Two cables enter a servo motor through the lid of its terminal box, which you are to design. The box holds 500 V, so the lid must be earthed through its seat, and it must keep out coolant spray. 12,000 a year.

Datum: the seat's plane, at the middle of its front edge.

- Seat: M4 threads ±21.7 mm across, 4.3 and 79.7 back. The opening between them is 43.2 x 74.8, with notched corners. The housing ends 84 back.
- Gasket: 2 mm thick and 3.2 wide, round the opening, to be squeezed by a fifth.
- Plugs and leads: up to 20 above the seat.
- Cables: 12 and 8.5 thick, 12 above the seat, at -9 and +8.3 across, leaving rearward. Their plugs need 29 x 15 to pass.
- Cable clamp: plate 52 wide, from 2 below the seat to 24.7 above, with two M4 screws at ±21.7, 11.5 up. It squeezes a rubber grommet round the cables, which is 35.9 x 21.5 at its rear and 5.2 long when free.

Stay under 35 above the seat.

The lid has to conduct, so plastic is out. Die-cast A380 gives the hood, cable neck and window in one shot, and only the screw holes are drilled.

A rebate 1.6 mm deep holds the 2 mm gasket. When the screws are tight it is squeezed by a fifth, and the lid lands metal to metal on its seat, which makes the earth path. The lid is painted, so the face that meets the seat must be masked and stay bare.

The hood rises 25.7 mm above the seat. With a 2.5 mm roof, that leaves 23 for plugs and leads. It narrows toward the rear, which leaves room for the heads of the rear screws beside the neck.

Behind the housing's end, the lid grows into a flange as wide as the clamp, which hangs 2 mm below the seat. Its window is 30.8 x 16.4 outside and narrows slightly inward with its draft, so the plugs still pass. A wider pocket, 4.5 deep, holds the grommet, so that the clamp presses it against walls on all sides. Two M4 threads beside it take the clamp's screws.

CAD program (CadQuery, mm):

```python
"""Terminal lid, in the motor's frame: X across, Y up, Z rearward. The brief's datum is at (0, 44, 149)."""

import math
import cadquery as cq

SEAM_Z = 149
SEAT_Y = 44  # top of the terminal box's seat
COVER_WALL = 2.5
LID_W, LID_LEDGE, LID_TOP, LID_PARTING, LID_DRAFT = 52, 51.3, 69.7, 47, 1.5
HOOD_HALF, HOOD_NOSE, HOOD_FRONT, HOOD_CHEEK, HOOD_REAR, HOOD_R, HOOD_BLEND = 24, 13, 155, 162.5, 223.5, 3.5, 1.6
NECK_HALF, NECK_END, GLAND_Z = 17.5, 235, 240.5
LID_SCREW_X, LID_SCREW_Z, LID_SEAT, LID_SEAT_W = 21.7, (153.3, 228.7), 49, 7.4  # the rear screws sit lower than the ledge
CLAMP_LOW = 42
CLAMP_R = 5
CLAMP_SCREWS = [(-21.7, 55.5), (21.7, 55.5)]
CABLE_Y = 56
ENTRY = (30.8, 16.4, 3)  # width, height, corner: the lid's window, which the cables' plugs pass
GROMMET_RIM = 2.3
GROMMET_L = 4.5
BOX_HALF = 21.6
BOX_CORNER = 6.4
GASKET_W = 3.2
GASKET_GAP = 1.6
REBATE_DRAFT = 3
CLEARANCE = {3: 3.4, 4: 4.5}


def station(z, y=0):
    return cq.Plane(origin=(0, y, z), xDir=(1, 0, 0), normal=(0, 0, 1))


def level(y):
    """A level plane at height y, with the coordinates X and Z; its normal points down."""
    return cq.Plane(origin=(0, y, 0), xDir=(1, 0, 0), normal=(0, -1, 0))


def both_sides(half):
    """An outline that is symmetric about X = 0, from its right half."""
    return [*half, *[(-x, *rest) for x, *rest in reversed(half)]]


def outline(corners):
    """A closed wire through corners (x, y) or (x, y, radius)."""
    face = cq.Face.makeFromWires(cq.Wire.makePolygon([cq.Vector(*c[:2]) for c in corners], close=True))
    for x, y, radius in (c for c in corners if len(c) == 3):
        corner = min(face.Vertices(), key=lambda v: (v.Center() - cq.Vector(x, y)).Length)
        face = face.fillet2D(radius, [corner])
    return face.outerWire()


def prism(plane, wire, amount, taper=0):
    """A solid from an outline on the plane; a positive taper narrows it towards its far end."""
    along = cq.Vector(0, 0, amount)
    if taper:
        end = wire.offset2D(-abs(amount) * math.tan(math.radians(taper)), "intersection")[0]
        solid = cq.Solid.makeLoft([wire, end.moved(cq.Location(along))])
    else:
        solid = cq.Solid.extrudeLinear(cq.Face.makeFromWires(wire), along)
    return cq.Workplane(obj=solid.moved(cq.Location(plane)))


LID_SCREWS = both_sides([(LID_SCREW_X, z) for z in LID_SCREW_Z])


def gland_face(top):
    """The outline that the lid's cable flange and the clamp share."""
    return outline(both_sides([(LID_W / 2, CLAMP_LOW, CLAMP_R), (LID_W / 2 - 0.5, top, CLAMP_R)]))


def lid_skin():
    plan = outline(both_sides([(HOOD_NOSE, HOOD_FRONT, 5), (HOOD_HALF, HOOD_CHEEK, 5), (HOOD_HALF, HOOD_REAR - 1, 4.6), (NECK_HALF, HOOD_REAR + 2.2, 3.5),
                               (NECK_HALF, NECK_END - 1.5, 4), (LID_W, NECK_END + 3, 5), (LID_W, GLAND_Z + 10, 5)]))
    base = outline([(SEAT_Y, SEAM_Z), (LID_PARTING, SEAM_Z), (LID_LEDGE, SEAM_Z + 0.2, 0.5), (LID_LEDGE, GLAND_Z + 20), (SEAT_Y, GLAND_Z + 20)])
    skin = prism(level(LID_PARTING), plan, LID_PARTING - LID_TOP, LID_DRAFT).edges(">Y").fillet(HOOD_R)
    side = cq.Plane(origin=(-2 * LID_W, 0, 0), xDir=(0, 1, 0), normal=(1, 0, 0))
    skin = skin.union(prism(side, base, 4 * LID_W))
    ledge = skin.faces("|Y").filter(lambda f: abs(f.Center().y - LID_LEDGE) < 0.1).val()
    skin = skin.newObject(ledge.innerWires()[0].Edges()).fillet(HOOD_BLEND)
    # the cable flange hangs below the seat
    skin = skin.union(
        cq.Workplane("XY", origin=(0, CLAMP_LOW, NECK_END))
        .box(2 * LID_W, LID_PARTING - CLAMP_LOW, 10, centered=(True, False, False))
    )
    flanks = outline(both_sides([(LID_W / 2, CLAMP_LOW), (LID_W / 2 - 0.5, LID_TOP, CLAMP_R)]))
    skin = skin.intersect(
        prism(station(GLAND_Z), gland_face(LID_TOP), NECK_END - GLAND_Z)
        .union(prism(station(NECK_END), flanks, SEAM_Z - NECK_END))
    )
    seats = (
        cq.Workplane("XY")
        .pushPoints(both_sides([(LID_SCREW_X + 5, LID_SCREW_Z[1])]))
        .slot2D(10 + LID_SEAT_W, LID_SEAT_W)
        .vals()
    )
    for seat in seats:
        skin = skin.cut(prism(level(LID_SEAT), seat, LID_SEAT - LID_LEDGE - HOOD_BLEND, -2))
    return skin


def box_corners(more=0):
    """The terminal box's opening, which passes inside the four lid screws; more widens it all round."""
    front, rear = LID_SCREW_Z
    side, inner, reach = BOX_HALF + more, LID_SCREW_X - BOX_CORNER + more, BOX_CORNER - more
    return both_sides([(inner, front + 0.3 - more, 1 + more), (inner, front + reach, 4.8 - more), (side, front + reach, 1 + more),
                       (side, rear - reach, 1 + more), (inner, rear - reach, 4.8 - more), (inner, rear - 0.3 + more, 1 + more)])


def lid_room():
    half, neck = HOOD_HALF - COVER_WALL - 0.2, NECK_HALF - 1.6
    plan = outline(both_sides([(HOOD_NOSE - 0.8, HOOD_FRONT + COVER_WALL, 3), (half, HOOD_CHEEK + 1.3, 3), (half, HOOD_REAR - 2.6, 3), (neck, HOOD_REAR + 0.4, 2), (neck, LID_SCREW_Z[1] - 0.8, 2.5)]))
    return (
        prism(level(SEAT_Y), plan, SEAT_Y - LID_TOP + COVER_WALL, 2)
        .edges(">Y")
        .fillet(1.2)
        .union(prism(level(SEAT_Y), outline(box_corners()), SEAT_Y - LID_LEDGE + 3, 2))
        .union(prism(level(SEAT_Y), outline(box_corners(GASKET_W + 0.2)), -GASKET_GAP, REBATE_DRAFT))  # the gasket's rebate
    )


def entry_outline(more=0):
    width, height, corner = ENTRY
    x, y, radius = width / 2 + more, height / 2 + more, corner + more
    return outline(both_sides([(x, -y, radius), (x, y, radius)]))


def cable_entry():
    """The window through the lid's neck, with the pocket for the grommet."""
    floor = GLAND_Z - GROMMET_L
    pocket = prism(station(GLAND_Z, CABLE_Y), entry_outline(GROMMET_RIM + 0.1), -GROMMET_L, 2)
    return pocket.union(prism(station(floor, CABLE_Y), entry_outline(), HOOD_REAR + 2 - floor, 1.5))


def lid_casting():
    return lid_skin().cut(lid_room()).cut(cable_entry())


lid = lid_casting()
lid = lid.cut(
    cq.Workplane(level(SEAT_Y)).pushPoints(LID_SCREWS).circle(CLEARANCE[4] / 2).extrude(SEAT_Y - LID_LEDGE)
)
# M4 for the clamp
lid = lid.cut(cq.Workplane(station(GLAND_Z)).pushPoints(CLAMP_SCREWS).circle(2).extrude(-9))

result = lid
```
